- Floor of a small indoor robot; shields cell and board from wheel dirt.
- Datum: mid-plane, axle height, 17.5 above ground; x across, y rearward, z up, mm.
- Gearmotors 12 × 10 × 24 along x at y −35, output faces x ±33.5, inside wheel bores of 20.6. Clamp holes x ±10.5, ±16.5, y −25, z 0.
- Rear pins 3 across, 25 long under the head, y 38; wheel hubs begin at x ±36.25 and seat the pin's head at x ±53.2. All wheels: radius 17.5.
- Cell 18.6 × 68.4 across, y −2.5, z 0.3; strap holes y −16.1, 11.1, z −3.5.
- Board underside z −5; holes (±23.3, 12.5), (±12.8, 36). Switch (0, 16.6); USB-C at rear.
- Cover rim z 0; bosses end at z 8: (±45.5, 1.5), (±21, 38.8).
- Ball head on the cover: radius 45, centre (0, 0, 38.5). Its screw heads at (±26, −15.3) hang down to z 13.3; its tilting face, radius 42, swings down between the front wheels.
- Front block lug (0, −23.2), z −7.5; its drums, radius 11.5, lie round the front axle within x ±17.35.
- Dock contacts 4 across, (±9.5, −17). Tail lenses x ±11.8.
- Upward load: 26 N per front wheel, 24 N per rear.
- Clearance 4. Yearly: 50,000.

One piece has to place motors, axles, cell and board to each other, so I mould it in ABS with 2 mm walls. At 50,000 a year the mould pays, and only the axle holes need side cores.

Each motor lies in a half sleeve with 1.6 mm walls. Its corners stay within a radius of 9.3, about 1 mm clear of the wheel's bore. The wheel's 26 N lifts the motor's outer end and presses its inner end down, so the cradle runs the motor's full length.

The rear pins press into 7.4 mm bosses, each with a web below. The holes are blind, so the pin stops on the floor and sets the wheel's side play.

Walls on the rim part the wheels from cell and board, and end 0.3 under the cover, except the front wells' inner walls. These stop at z 4.5 to clear the head's swinging face, so the shield is only partial there: dirt from the front wheels can pass over them. To meet the brief, the pan must gain a 1.2 mm wall close ahead of the cell, behind the dock contacts' heads. It runs from one front well's rear wall to the other's, as high as these, with slots for the strap and the wires. Two saddles and end stops locate the cell. Screw wells take the cover's bosses in sockets. Notches open to the rim, so USB plug, wires and lenses need no side core.

The lowest points are the ribs beside the front drums, 4.5 mm above ground.

CAD program (CadQuery, mm):

```python
"""Floor pan."""

import math
import cadquery as cq

WALL = 2  # outer shells
THIN = 1.6  # inner pieces
DRAFT = 1.5  # degrees, outer walls
PIN_DRAFT = 0.6  # degrees, bosses, ribs and cored holes
SHUT_OFF = 3  # degrees, where core and cavity close on each other
SEAM = 0.15  # between neighbouring shells
SCREW_HEAD_H = 1.66
PILOT_D, PILOT_DEPTH = 1.6, 5.4
CLEAR_D = 2.4
BOSS_D = 4.4
WELL_D, WELL_BORE = 7.4, 4.6  # a tube that sinks a screw
SOCKET_DEPTH = 1  # the well's mouth centres the boss
PEG_PLAY = 0.2
WHEEL_R = 17.5
TRACK_X = 35
FRONT_Y, REAR_Y = -35, 38
HEAD_RISE = 38.5  # from the axles to the ball's centre
FENDER_R, SHOULDER_R = 24, 3
FLANK_X, CHEEK_X = 53, 17.5
DECK_Z = 18
TAIL_Y = 46
SEAT_Z = 17
BASE_SCREWS = [(s * x, y) for x, y in ((45.5, 1.5), (21, 38.8)) for s in (-1, 1)]
BASE_SCREW_Z = 8
POD_R, NOTCH_W = 11.5, 8
NOTCH_BACK_Y = -29
BLOCK_SCREW = (0, -23.2)
BLOCK_SEAT_Z = -7.5
PAN_Z = -POD_R
FLOOR_Z = PAN_Z + WALL
PAN_EDGE_R = 2.5
FLANGE_R = 13  # the rib beside each drum
SILL_TOP, SILL_FOOT = (FRONT_Y + WHEEL_R + 2.5, 19), (-10.5, 14)  # from and to, along y; 2.2 clear of the stretched tyre
BAY_X = 29  # rear bay
WELL_GAP = 0.3  # between the wheel wells' walls and the cover
RETURN_Y, RETURN_Z = -21.7, 4.5  # the front wells' inner walls, under the face's swing
CLAMP_SCREWS = [(10.5, -25), (16.5, -25)]
WIRE_GAP_X, WIRE_GAP_Z = 8, 3
PIN_D = 3
PIN_HEAD_H = 1.2
PIN_L = 25
PIN_BOSS_D, PIN_BOSS_X = 7.4, 36
PRESS = 0.04  # interference on the diameter, to which the knurl's crests add
STUDS = [(-9.5, -17), (9.5, -17)]  # contacts for a dock, which is a product of its own
STUD_D = 4
STUD_GRIP = 4
USB_NOTCH_W = 12.6  # passes the board's tongue with a USB-C receptacle
TAIL_LAMP_X = 11.8
TAIL_W = 6
TAIL_H = 3.6
TAIL_DRAFT = 3
REAR_CAP = 19.7
REAR_PLAY = 0.25
PIN_SEAT = REAR_CAP - PIN_HEAD_H - 0.3
PIN_X = TRACK_X + PIN_SEAT + REAR_PLAY
MOTOR_W, MOTOR_H, MOTOR_GEARS, MOTOR_CAN = 12, 10, 9, 15
MOTOR_BOSS = 4
MOTOR_X, MOTOR_PLAY = 33.5, 0.2
MOTOR_TAIL_X = MOTOR_X - MOTOR_GEARS - MOTOR_CAN
CELL_D, CELL_L, CELL_Y, CELL_Z = 18.6, 65.2, -2.5, 0.3
GUARD_H = 3.2
PACK_L = CELL_L + GUARD_H
SADDLE_X, SADDLE_Z = 14, -3.5
STRAP_REACH = 13.6
STRAP_SCREWS = [(0, CELL_Y - STRAP_REACH), (0, CELL_Y + STRAP_REACH)]
BASE_BOARD_Z = -5
BASE_BOARD_SCREWS = [(s * x, y) for x, y in ((23.3, 12.5), (12.8, 36)) for s in (-1, 1)]
SWITCH_AT = (0, 16.6)
SWITCH_TRAVEL = 2
SWITCH_LEVER = (2, 1.5, 3)
HEAD_R = 45
HEAD_SCREWS = [(-26, -15.3), (26, -15.3), (-12, 32)]
FAR = 200


def lean(height, angle=DRAFT):
    return abs(height) * math.tan(math.radians(angle))


def post(d, start, end, draft=PIN_DRAFT):
    """A boss or core pin along z: d across at start, and wider by its draft toward end."""
    height = abs(end - start)
    origin, direction = cq.Vector(0, 0, start), cq.Vector(0, 0, 1 if end > start else -1)
    if not draft:
        return cq.Workplane(obj=cq.Solid.makeCylinder(d / 2, height, origin, direction))
    return cq.Workplane(obj=cq.Solid.makeCone(d / 2, d / 2 + lean(height, draft), height, origin, direction))


def place(body, points):
    """A copy of the body at each point."""
    return cq.Workplane("XY").pushPoints(points).eachpoint(lambda loc: body.val().moved(loc))


def fin(x, y, start, end, draft=PIN_DRAFT):
    """A rib or block along z, x by y at start, and thinner by its draft toward end."""
    plane = cq.Plane((sum(x) / 2, sum(y) / 2, start), (1, 0, 0), (0, 0, 1 if end > start else -1))
    return cq.Workplane(plane).rect(abs(x[1] - x[0]), abs(y[1] - y[0])).extrude(abs(end - start), taper=draft)


def pilot(mouth, end):
    """A screw's pilot: as deep as the screw needs, or on to end, where that cores the boss out."""
    depth = max(abs(end - mouth), PILOT_DEPTH)
    return post(PILOT_D + lean(PILOT_DEPTH, PIN_DRAFT), mouth, mouth + (depth if end > mouth else -depth), -PIN_DRAFT)


def well_bore(seat, floor):
    """The hollow of a screw well: room for the head, the screw's hole, and a socket for the boss."""
    return (
        post(WELL_BORE, seat - WALL, floor - 1)
        .union(post(CLEAR_D, seat - WALL, seat, 0))
        .union(post(BOSS_D + PEG_PLAY, seat, seat + SOCKET_DEPTH, 10))
    )


def fenders(inset):
    """Two capsules, cut flat at the flank and at the cheek."""
    radius, flank, cheek = FENDER_R - inset, FLANK_X - inset, CHEEK_X + inset
    shoulder = SHOULDER_R - inset
    cos, sin = math.cos(math.radians(DRAFT)), math.sin(math.radians(DRAFT))

    # the shoulder's centre, from the axle: square to the flank and along it
    out = (flank - TRACK_X) * cos - shoulder
    up = math.sqrt((radius - shoulder) ** 2 - out**2)
    x, z = out * cos - up * sin, out * sin + up * cos
    shoulder_foot = (TRACK_X + x + shoulder * cos, z + shoulder * sin)
    shoulder_top = (TRACK_X + x * radius / (radius - shoulder), z * radius / (radius - shoulder))

    # where the cheek meets the round
    out = (TRACK_X - cheek) * cos
    up = math.sqrt(radius**2 - out**2)
    cheek_top = (TRACK_X - out * cos + up * sin, out * sin + up * cos)

    def section(y):
        return (
            cq.Workplane("XZ", origin=(0, y, 0))
            .moveTo(cheek, 0)
            .lineTo(flank, 0)
            .lineTo(*shoulder_foot)
            .tangentArcPoint(shoulder_top, relative=False)
            .threePointArc((TRACK_X, radius), cheek_top)
            .close()
        )

    return (
        section(FRONT_Y)
        .extrude(FRONT_Y - REAR_Y)
        .union(section(FRONT_Y).revolve(90, (0, 0, 0), (1, 0, 0)))
        .union(section(REAR_Y).revolve(90, (0, 0, 0), (-1, 0, 0)))
        .mirror("YZ", union=True)
    )


def cover_body(inset):
    """The room inside the fenders and the deck between them."""
    top = DECK_Z - inset
    deck = (
        cq.Workplane("YZ")
        .polyline([(FRONT_Y, 0), (TAIL_Y - inset, 0), (TAIL_Y - inset - lean(top), top), (FRONT_Y + lean(DECK_Z, 3), top)])
        .close()
        .extrude(CHEEK_X + 2 * WALL, both=True)
        .edges("|X and >Z")
        .edges(">Y")
        .fillet(SHOULDER_R - inset)
    )
    return deck.union(fenders(inset))


def tub(half, top, foot, inset):
    """One bay of the pan: half wide, and along y from and to at the rim and at the foot."""
    depth, shift = -PAN_Z - inset, [inset * math.sqrt(1 + ((a - b) / PAN_Z) ** 2) for a, b in zip(top, foot)]
    low = [a + (b - a) * depth / -PAN_Z for a, b in zip(top, foot)]
    outlines = []
    for z, x, (y0, y1) in ((0, half - inset, top), (-depth, half - inset - lean(depth), low)):
        y0, y1 = y0 + shift[0], y1 - shift[1]
        corners = [cq.Vector(x, y0, z), cq.Vector(x, y1, z), cq.Vector(-x, y1, z), cq.Vector(-x, y0, z)]
        outlines.append(cq.Wire.makePolygon(corners, close=True))
    bay = cq.Workplane(obj=cq.Solid.makeLoft(outlines, True))
    return bay.edges("<Z").edges("|Y").fillet(PAN_EDGE_R - inset)


def pan_body(inset=0):
    """The bay behind the motors, the cell bay and the board bay; with an inset, the room inside."""
    slope = lean(PAN_Z)
    return (
        tub(CHEEK_X + WALL, (NOTCH_BACK_Y, 0), (NOTCH_BACK_Y + slope, -slope), inset)
        .union(tub(FLANK_X, SILL_TOP, SILL_FOOT, inset))
        .union(tub(BAY_X, (0, TAIL_Y), (slope, TAIL_Y - slope), inset))
    )


def motor_pocket():
    """The upper half of the room for the +x motor, with ways for its shaft and its wires."""
    play = MOTOR_PLAY / 2 + lean(MOTOR_H / 2, 1)
    shaft_way = (
        cq.Workplane("YZ", origin=(MOTOR_X - 1, FRONT_Y, 0))
        .circle(MOTOR_BOSS / 2 + MOTOR_PLAY / 2)
        .extrude(2 * WALL)
    )
    return (
        fin((MOTOR_TAIL_X - play, MOTOR_X + play), (FRONT_Y - MOTOR_W / 2 - play, FRONT_Y + MOTOR_W / 2 + play), 0, MOTOR_H / 2, 1)
        .union(fin((NOTCH_W / 2, MOTOR_TAIL_X + 1), (FRONT_Y - MOTOR_W / 2, FRONT_Y + MOTOR_W / 2), 0, WIRE_GAP_Z, 3))
        .union(shaft_way)
    )


def motor_sleeve():
    """The upper half of the sleeve round the +x motor; it reaches into the hub."""
    side = MOTOR_W / 2 + MOTOR_PLAY + THIN
    return (
        fin((MOTOR_TAIL_X - THIN, MOTOR_X + THIN), (FRONT_Y - side, FRONT_Y + side), 0, MOTOR_H / 2 + THIN, 1)
        .edges(">Z")
        .edges("|X")
        .fillet(1.5 * THIN)
    )


def pan_fittings():
    """What each side of the pan carries outside its walls: cradle, drum rib and axle boss."""
    drum = cq.Workplane("YZ", origin=(0, FRONT_Y, 0)).circle(FLANGE_R).extrude(TRACK_X)
    axle_boss = (
        cq.Workplane("YZ", origin=(BAY_X - WALL, REAR_Y, 0))
        .circle(PIN_BOSS_D / 2)
        .extrude(PIN_BOSS_X - BAY_X + WALL)
    )
    gusset = (
        fin((BAY_X - 1, PIN_BOSS_X - 0.5), (REAR_Y - THIN / 2, REAR_Y + THIN / 2), -PIN_D, PAN_Z + PAN_EDGE_R)
        .edges("<Z")
        .edges(">X")
        .chamfer(PIN_BOSS_D / 2)
    )
    return (
        fin((CHEEK_X, CHEEK_X + WALL), (FRONT_Y - 2 * FLANGE_R, 0), 0, -FLANGE_R - 1, DRAFT)
        .intersect(drum)
        .union(motor_sleeve().mirror("XY"))
        .union(axle_boss)
        .union(gusset)
        .mirror("YZ", union=True)
    )


def well_walls():
    """They stand on the pan's rim between the four wheels and the cell and board; all but the front wells' low inner walls reach to the cover."""
    front, rear = SILL_TOP
    front_wall = (
        cq.Workplane("XY")
        .center((CHEEK_X + FLANK_X) / 2, front + WALL / 2)
        .rect(FLANK_X - CHEEK_X, WALL)
        .extrude(FENDER_R, taper=PIN_DRAFT)
    )
    rear_wall = (
        cq.Workplane("XY")
        .polyline([(FLANK_X, rear - WALL), (FLANK_X, rear), (BAY_X, rear), (BAY_X, TAIL_Y), (CHEEK_X, TAIL_Y), (CHEEK_X, TAIL_Y - WALL),
                   (BAY_X - WALL, TAIL_Y - WALL), (BAY_X - WALL, rear - WALL)])
        .close()
        .extrude(FENDER_R, taper=PIN_DRAFT)
    )
    head = (
        cq.Workplane("XY", origin=(0, 0, HEAD_RISE))
        .sphere(HEAD_R + SEAM + WALL + WELL_GAP)
        .intersect(
            cq.Workplane("XY", origin=(0, 0, SEAT_Z - WALL - WELL_GAP))
            .box(FAR, FAR, FAR, centered=(True, True, False))
        )
    )
    # room for that screw's head
    screw_room = place(post(WELL_D - WALL, SEAT_Z - WALL - SCREW_HEAD_H - WELL_GAP, SEAT_Z, SHUT_OFF), [HEAD_SCREWS[1]])
    return (
        front_wall.union(rear_wall)
        .union(fin((CHEEK_X, CHEEK_X + WALL), (RETURN_Y, front + WALL / 2), 0, RETURN_Z))
        .intersect(cover_body(WALL + WELL_GAP))
        .cut(head)
        .cut(screw_room)
        .mirror("YZ", union=True)
    )


def axle_holes():
    """Blind: the pin stops on the floor, which sets the wheel's side play."""
    radius = (PIN_D - PRESS) / 2
    mouth = cq.Solid.makeCone(radius, radius + 0.4, 0.4, cq.Vector(PIN_BOSS_X - 0.4, REAR_Y, 0), cq.Vector(1, 0, 0))
    return (
        cq.Workplane("YZ", origin=(PIN_X - PIN_L, REAR_Y, 0))
        .circle(radius)
        .extrude(PIN_BOSS_X)
        .union(cq.Workplane(obj=mouth))
        .mirror("YZ", union=True)
    )


def pan_notches():
    """Open to the rim: for the front block, the motor wires, the charging socket and the tail lenses."""
    front, rear = (NOTCH_BACK_Y - 1, NOTCH_BACK_Y + WALL + 0.4), (TAIL_Y - WALL - 1, TAIL_Y + 1)
    spine = NOTCH_W / 2 + THIN + 2 * SEAM
    cut = (
        fin((-spine - 0.6, spine + 0.6), (front[0], front[1] + 0.4), 0, PAN_Z, 3)
        .union(fin((-WIRE_GAP_X + 0.3, WIRE_GAP_X - 0.3), front, 0, BASE_BOARD_Z, 3))
        .union(fin((-USB_NOTCH_W / 2, USB_NOTCH_W / 2), rear, 0, BASE_BOARD_Z - 0.3, 3))
    )
    for x in (-TAIL_LAMP_X, TAIL_LAMP_X):
        cut = cut.union(fin((x - TAIL_W / 2 - 0.1, x + TAIL_W / 2 + 0.1), rear, 0, -TAIL_H, TAIL_DRAFT))
    return cut


def make_floor_pan():
    root, end = FLOOR_Z - WALL / 2, PACK_L / 2 + 0.3
    clamp_screws = [(s * x, y) for x, y in CLAMP_SCREWS for s in (-1, 1)]
    pocket = motor_pocket().mirror("XY")
    cell = cq.Workplane("YZ", origin=(0, CELL_Y, CELL_Z)).circle(CELL_D / 2).extrude(PACK_L / 2, both=True)

    pan = pan_body().cut(pan_body(WALL)).union(pan_fittings()).union(well_walls())
    for s in (-1, 1):
        saddle = fin((s * SADDLE_X - 0.7, s * SADDLE_X + 0.7), (CELL_Y - CELL_D / 2 - 1, CELL_Y + CELL_D / 2 + 1), root, SADDLE_Z)
        pan = pan.union(saddle.cut(cell))
    for s in (-1, 1):  # end stops, each with a buttress
        pan = pan.union(fin((s * end, s * (end + 1.4)), (CELL_Y - 4, CELL_Y + 4), root, SADDLE_Z))
        pan = pan.union(fin((s * (end + 1), s * (end + 6)), (CELL_Y - 0.7, CELL_Y + 0.7), root, SADDLE_Z))
    for x, _ in BASE_SCREWS[2:]:  # ribs that tie the axle bosses to the rear wells
        pan = pan.union(fin((x, math.copysign(BAY_X - WALL / 2, x)), (REAR_Y - THIN / 2, REAR_Y + THIN / 2), root, 0))

    # bosses for the motor clamps, tied to the front wall
    foot_d = BOSS_D + 2 * lean(root, PIN_DRAFT)
    pan = pan.union(
        cq.Workplane("XY", origin=(0, 0, root))
        .pushPoints([(x, y - 0.7) for x, y in clamp_screws])
        .slot2D(1.4 + foot_d, foot_d, 90)
        .extrude(-root, taper=PIN_DRAFT)
    )
    for places, d, top in ((BASE_SCREWS, WELL_D, BASE_SCREW_Z + SOCKET_DEPTH), (BASE_BOARD_SCREWS, BOSS_D, BASE_BOARD_Z), (STRAP_SCREWS, BOSS_D, SADDLE_Z),
                           (STUDS, 2 * STUD_D, PAN_Z + STUD_GRIP), ([BLOCK_SCREW], WELL_D, BLOCK_SEAT_Z)):
        pan = pan.union(place(post(d, top, root), places))

    pan = pan.cut(pocket).cut(pocket.mirror("YZ")).cut(pan_notches()).cut(axle_holes())
    pan = pan.cut(place(well_bore(BASE_SCREW_Z, PAN_Z), BASE_SCREWS))
    pan = pan.cut(place(post(WELL_BORE, BLOCK_SEAT_Z - WALL, PAN_Z, 3), [BLOCK_SCREW]))
    pan = pan.cut(place(post(CLEAR_D, BLOCK_SEAT_Z, PAN_Z, 0), [BLOCK_SCREW]))
    for places, top in ((clamp_screws, 0), (BASE_BOARD_SCREWS, BASE_BOARD_Z), (STRAP_SCREWS, SADDLE_Z)):
        pan = pan.cut(place(pilot(top, FLOOR_Z), places))
    pan = pan.cut(place(post(STUD_D - PRESS, PAN_Z, PAN_Z + STUD_GRIP, 0), STUDS))
    pan = pan.cut(place(post(STUD_D - PRESS, PAN_Z + STUD_GRIP - 0.4, PAN_Z + STUD_GRIP, 45), STUDS))

    # for the switch's lever
    lever_slot = (
        cq.Workplane("XY", origin=(*SWITCH_AT, PAN_Z))
        .rect(SWITCH_LEVER[0] + SWITCH_TRAVEL + 3, SWITCH_LEVER[1] + 2)
        .extrude(WALL)
        .edges("|Z")
        .fillet(1)
    )
    return pan.cut(lever_slot)


result = make_floor_pan()
```
